Four posts hold a lunar rover's battery together between a lower and an upper plate, each fixed to them with M3 screws that enter by 7 mm. Between the plates stand cells up to 65 mm long, with a 0.5 mm strap on each end, which must not be squeezed. Two frames, 6 mm thick and bonded to the posts, hold the cells; the lower one begins 8 mm above the lower plate. In the frames, the nearest cell's hole, 18.8 mm across, is centred 15.5 mm from the post's axis, and the edge is 7 mm away. The battery weighs about 1.8 kg and sees 50 g at launch. Eight posts are needed a year.

Cells and straps stack to 66 mm. I make the post 66.5 mm long, so the plates clamp on the posts and the longest cell keeps half a millimetre.

The frame leaves a radius of 6.1 mm on the cell's side and 7 on the other. A bar of 8 mm keeps about 2 mm of frame toward the cell and 3 toward the edge.

At 50 g the pack pushes sideways with about 880 N, or 220 N a post. The bonded frames and cells act as one block, so only the 8 mm below the lower frame bends: 1.8 N m, or 36 MPa beside the threaded hole. Plain 6061-T6 is ample.

The bar is cut to length, then each end is faced, chamfered by 0.3 mm, drilled and tapped M3, 10 mm deep. That leaves 3 mm below the screws. Both ends are the same, so the post can't go in the wrong way.

The model, in build123d:

```python
"""Pack pillar."""

import math
from build123d import *

X = Vector(1, 0, 0)
Z = Vector(0, 0, 1)
PITCH = {2: 0.4, 2.5: 0.45, 3: 0.5, 4: 0.7, 5: 0.8, 6: 1, 8: 1.25, 10: 1.5}  # ISO 261 coarse threads
CELL_LONG = 65
STRAP_T = 0.5
PILLAR_D = 8
PACK_H = CELL_LONG + 2 * STRAP_T
PILLAR_L = PACK_H + 0.5  # the top plate stays clear of the longest cells


def aim(point, way, x=None):
    """A place whose z points along way: out of a hole, or toward a screw's head."""
    return Plane(origin=point, x_dir=x, z_dir=way).location


def on(points, z, way=1):
    """Places on a level face that looks up, or down."""
    return [aim((x, y, z), Z * way, X) for x, y in points]


def chamfered(outline):
    """The corners (diameter, z) of an outline, in which a third number chamfers that corner."""
    corners = []
    for k, (d, z, *cut) in enumerate(outline):
        for other in (outline[k - 1], outline[(k + 1) % len(outline)]) if cut else ():
            share = cut[0] / math.hypot((other[0] - d) / 2, other[1] - z)
            corners.append((d + (other[0] - d) * share, z + (other[1] - z) * share))
        corners += [] if cut else [(d, z)]
    return corners


def turned(outline):
    with BuildPart() as piece:
        with BuildSketch(Plane.XZ):
            Polygon(*[(d / 2, z) for d, z in chamfered(outline)], align=None)
        revolve(axis=Axis.Z)
    return piece.part


def point_of(d):
    return d / 2 * math.tan(math.radians(20))


def tapped(places, m, depth):
    """Blind threads: the tap drill goes three pitches deeper."""
    core, deep = m - PITCH[m], depth + 3 * PITCH[m]
    hole = turned([(0, 0), (m, 0), (m, -depth), (core, -depth), (core, -deep), (0, -deep - point_of(core))])
    with Locations(*places):
        add(hole, mode=Mode.SUBTRACT)


PACK_PILLAR = [(0, 0), (PILLAR_D, 0, 0.3), (PILLAR_D, PILLAR_L, 0.3), (0, PILLAR_L)]

with BuildPart() as pillar:
    add(turned(PACK_PILLAR))
    tapped(on([(0, 0)], PILLAR_L) + on([(0, 0)], 0, -1), 3, 10)

result = pillar.part
```
